This piece, of which 120 are needed a year, locks the thigh length of an indoor exoskeleton: it lies on a sliding bar, passes 2.4 kN from it to two 6 mm clamp rods, and lifts off by up to 1.2 mm when the levers are opened. From the cuff rod's axis on the bar's face, with x up the thigh and z off the bar, the other rod comes at x = −35 and needs its M6 thread here; the bar has notches 2.5 x 17 x 1 mm every 5 mm about x = −17.5, split by a 6.4 mm slot along the rods' line. The thigh cuff's arm, 28 x 10 mm, slides across at x = 0 with its near face at z = 2, a seat strap's eye pulls with 490 N on an M5 screw that enters 8 mm from z = 12 at x = 23, and at the shortest setting screw heads 2.75 mm high stand on the bar at x = 29.

The load goes through five teeth, 2.3 x 14 x 0.9 mm, placed between the two rods. The bar's slot leaves 7.6 mm of each tooth bearing, so 2,400 / (5 x 7.6 x 0.9) = 70 MPa, moderate for anodised 7075-T6. At 0.9 mm high they come free within the 1.2 mm lift.

The body is 12 mm thick. A channel 28.3 mm wide guides the cuff's arm and leaves a 2 mm floor, through which the cuff rod passes; the full thickness at x = −35 serves as the other rod's nut. Beyond x = 19 the underside is cut back 3.2 mm to clear the screw heads, and the remaining 8.8 mm still holds the eye's screw.

In plan it is 30 mm wide at the channel and tapers to both ends. It is milled from flat bar: channel and threads from one side, then the teeth from the other.

The part in OpenSCAD (millimetres):

```openscad
// Saddle. Its teeth index the inner thigh bar; it guides the cuff bracket and carries the seat strap's eye.

$fn = 96;
eps = 0.01;

STUD_D = 6;
ROD_HOLE = 6.2;
INDEX_STEP = 5;
INDEX_TEETH = 5;
TOOTH = [2.3, 14, 0.9];
LENGTH_ROD = 133;
CUFF_ROD = 168;
SADDLE_T = 12;
SADDLE_FLOOR = 2;
SADDLE_SCREW = 23;
SADDLE_RELIEF = [19, 3.2];
BRACKET_WIDE = 28;
CORNER_R = 3;

module outline() {
    side = [
        [LENGTH_ROD - CUFF_ROD - 8, 8],
        [-BRACKET_WIDE / 2 - 5, 15],
        [BRACKET_WIDE / 2 + 5, 15],
        [SADDLE_SCREW + 7, 6]
    ];
    offset(r = CORNER_R) offset(delta = -CORNER_R)
        hull() {
            polygon(side);
            mirror([0, 1]) polygon(side);
        }
}

module drilled(x, d) {
    translate([x, 0, -eps])
        cylinder(d = d, h = SADDLE_T + 2 * eps);
}

module teeth(middle) {
    for (k = [0 : INDEX_TEETH - 1])
        translate([middle + (k - (INDEX_TEETH - 1) / 2) * INDEX_STEP - TOOTH[0] / 2, -TOOTH[1] / 2, -TOOTH[2]])
            cube([TOOTH[0], TOOTH[1], TOOTH[2] + eps]);
}

difference() {
    linear_extrude(SADDLE_T) outline();

    translate([-(BRACKET_WIDE + 0.3) / 2, -20, SADDLE_FLOOR])
        cube([BRACKET_WIDE + 0.3, 40, SADDLE_T]);

    // clears the bar's screws at the shortest thigh
    translate([SADDLE_RELIEF[0], -20, -eps])
        cube([40 - SADDLE_RELIEF[0], 40, SADDLE_RELIEF[1] + eps]);

    drilled(0, ROD_HOLE);
    drilled(LENGTH_ROD - CUFF_ROD, STUD_D);
    drilled(SADDLE_SCREW, 5);
}
teeth((LENGTH_ROD - CUFF_ROD) / 2);
```
